In each of a robot's two arm joints, a crossed roller bearing sits on a steel output flange. This part holds the bearing's inner ring on the flange. Heights count from the ring's free face.

- Inner ring: 80 mm bore, 16 mm wide, its far face against the flange's shoulder, which is 88 mm across.
- Flange: its 80 mm seat ends 6.5 mm below the datum. From there a 55 mm shaft, the track of a lip seal, goes on upward.
- Eight clearance holes for M5 run through the flange on a 68 mm circle, open at its far face.
- Housing: 92 mm bore from 1 mm above the datum, just clear of the ring's free face; the wall that holds the seal starts 4 mm above the datum.
- Load: up to 700 N m of tilt on a roller circle of 99 mm. The ring must never lift off its shoulder.
- It runs in grease. The product is built 500 times a year with two joints each, so 1,000 are needed.

The ring bears on the shoulder between 80 and 88 mm, so on a circle of about 84 mm. There the tilt lifts it with at most about 4 × 700 / 0.084 = 33 kN, so the clamp must press harder than that. Eight M5 screws tightened to 5 N m give about 8 × 5 / (0.2 × 0.005) = 40 kN.

The screws come through the flange, so the clamp is their nut: a C45 ring with eight M5 threads right through its 9 mm. Heads on this side would run into the seal.

An 88 mm rim, 3 mm thick, lies on the ring's face and leaves 1 mm to the seal's wall. Below it a 79.92 mm spigot reaches 6 mm into the ring's bore and centres the clamp. It stops 0.5 mm short of the flange, so the force always goes into the bearing and never into the flange. The 56 mm bore clears the seal's track.

Everything but the threads is round, so it is turned from tube and then tapped.

CAD program (CadQuery, mm):

```python
"""Bearing clamp; the ring's free face, from which the brief counts heights, is at z = 25."""

import cadquery as cq

LEAD_IN = 0.5
SLIP = 0.02  # twice this comes off the spigot's radius
ROLLER_D = 80
ROLLER_B = 16
ROLLER_Z = 9
ROLLER_INNER_SCREWS = (8, 68)  # count, bolt circle
ROLLER_TOP = ROLLER_Z + ROLLER_B
INNER_SHOULDER_D = 88
CLAMP_LOW, CLAMP_TOP = ROLLER_TOP - 6, ROLLER_TOP + 3
OUTPUT_SEAL = (55, 72, 8)

CLAMP_BORE = OUTPUT_SEAL[0] + 1

screw_count, screw_circle = ROLLER_INNER_SCREWS

# spigot and flange
clamp = (
    cq.Workplane("XY", origin=(0, 0, CLAMP_LOW))
    .circle(ROLLER_D / 2 - 2 * SLIP)
    .extrude(ROLLER_TOP - CLAMP_LOW)
    .faces(">Z")
    .workplane()
    .circle(INNER_SHOULDER_D / 2)
    .extrude(CLAMP_TOP - ROLLER_TOP)
    .faces(">Z")
    .edges()
    .chamfer(LEAD_IN)
)

# bore, with lead-ins on both edges of the low face
clamp = (
    clamp.faces(">Z")
    .workplane(origin=(0, 0, CLAMP_TOP))
    .hole(CLAMP_BORE)
    .faces("<Z")
    .edges()
    .chamfer(LEAD_IN)
)

# screw holes
clamp = (
    clamp.faces(">Z")
    .workplane(origin=(0, 0, CLAMP_TOP))
    .polarArray(screw_circle / 2, 0, 360, screw_count)
    .hole(5)
)

result = clamp
```
